Two steps of a robot's gear train, on each side of the robot, use the same double gear. Each step slows by 3.5. Distances are from the gear's back face, in mm.

- Shafts: one place has a 3.5 round steel shaft, the other a 3 mm hexagon, 3.46 over its corners. The gear turns freely on both.
- Axial room: 7.2 in both places.
- Driven by: a 12-tooth pinion, module 0.5, 20°, shift +0.4, 13.5 away, present over at least the first 1.9.
- Drives: a 42-tooth wheel, shift −0.4, also 13.5 away. It lies from 5.0 to 7.0 in one place and from 2.4 to 6.8 in the other.
- In one place another gear's teeth sweep past 0.4 behind the back face.
- Worst load, in a jam: 0.111 N m in, 37 N at the outgoing teeth.
- About 740 rpm.
- 12,000 a year.

One gear for both places means one mould, so it is sized for the harder of the two. A 42-tooth wheel takes the drive in and a 12-tooth pinion passes it on, at the common 13.5 mm centres.

The wheel is 2 mm wide, which stops it short of the driven wheel at 2.4 mm. It sees 111 / 10.5 = 10.6 N. On 1.9 mm of contact, with a form factor of 0.32, that is about 35 MPa. The pinion, 4.9 mm long, carries 37 N over 4.4 mm, or about 53 MPa. Acetal stands both, and runs on steel with a 3.55 mm bore, whether the shaft is round or hexagonal.

Overall length is 6.9 mm, which leaves 0.3 mm of float. The wheel's web is recessed by 0.5 mm on the pinion side.

The mould feeds the gear at three points on its back, for even filling and a round wheel. Since other teeth pass only 0.4 mm behind, each gate sits in a dimple 0.2 mm deep that hides its stub.

CAD program (CadQuery, mm):

```python
"""Compound gear."""

from math import acos, cos, pi, radians, sin, tan
import cadquery as cq

LEAD_IN = 0.3
MODULE, PRESSURE, BACKLASH = 0.5, radians(20), 0.08
PINION_TEETH = 12
WHEEL_TEETH = 42
SHIFT = 0.4  # outward on the pinions, inward on the wheels
PINION_TIP_R = 3.7
WHEEL_TIP_R = 10.85
PINION_ROOT_H = 0.22
WHEEL_ROOT_H = 0.3
GEAR_BORE = 3.55
GEAR_FACE = 2
GEAR_L = 6.9
GEAR_RECESS, GEAR_RECESS_R = 0.5, (4.6, 8.3)
GATE_R, DIMPLE_D, DIMPLE_DEPTH = 6.2, 2.4, 0.2  # three gates in a ring, on faces that nothing rubs; the compound gear's lie in dimples
GATES = [(GATE_R * cos(radians(a)), GATE_R * sin(radians(a))) for a in (90, 210, 330)]


def polar(r, angle):
    return r * cos(angle), r * sin(angle)


def involute(angle):
    return tan(angle) - angle


def half_tooth(teeth, shift, r):
    """Half the angle that a tooth spans at radius r."""
    pitch_r = MODULE * teeth / 2
    at_pitch = (MODULE * (pi / 2 + 2 * shift * tan(PRESSURE)) - BACKLASH / 2) / (2 * pitch_r)
    return at_pitch + involute(PRESSURE) - involute(acos(min(1, pitch_r * cos(PRESSURE) / r)))


def gear(teeth, shift, z, tip_r, root_h, phase=0):
    """The outline of an involute gear with round roots and a tooth on +x, or phase pitches from it."""
    step, root_r = 2 * pi / teeth, MODULE * (teeth / 2 + shift - 1.25)
    radii = (root_r + root_h, (root_r + root_h + tip_r) / 2, tip_r)
    half = [half_tooth(teeth, shift, r) for r in radii]
    profile = cq.Workplane("XY", origin=(0, 0, z)).moveTo(*polar(radii[0], phase * step - half[0]))
    for k in range(teeth):
        mid = (k + phase) * step
        rise, fall, after = ([polar(r, m + way * h) for r, h in zip(radii, half)] for m, way in ((mid, -1), (mid, 1), (mid + step, -1)))
        profile = (
            profile.threePointArc(rise[1], rise[2])
            .lineTo(*fall[2])
            .threePointArc(fall[1], fall[0])
            .threePointArc(polar(root_r, mid + step / 2), after[0])
        )
    return profile.close()


def gear_wheel(back, face, inner_r, recess):
    """A 42-tooth wheel with a recessed web."""
    web = (
        cq.Workplane("XY", origin=(0, 0, back + face - recess))
        .circle(GEAR_RECESS_R[1])
        .circle(inner_r)
        .extrude(recess)
    )
    return gear(WHEEL_TEETH, -SHIFT, back, WHEEL_TIP_R, WHEEL_ROOT_H).extrude(face).cut(web)


pinion = gear(PINION_TEETH, SHIFT, GEAR_FACE, PINION_TIP_R, PINION_ROOT_H, 0.5).extrude(GEAR_L - GEAR_FACE)
dimples = cq.Workplane("XY").pushPoints(GATES).circle(DIMPLE_D / 2).extrude(DIMPLE_DEPTH)

result = (
    gear_wheel(0, GEAR_FACE, GEAR_RECESS_R[0], GEAR_RECESS)
    .union(pinion)
    .cut(dimples)
    .faces("<Z")
    .workplane(origin=(0, 0, 0))
    .cskHole(GEAR_BORE, GEAR_BORE + 2 * LEAD_IN, 90)
)
```
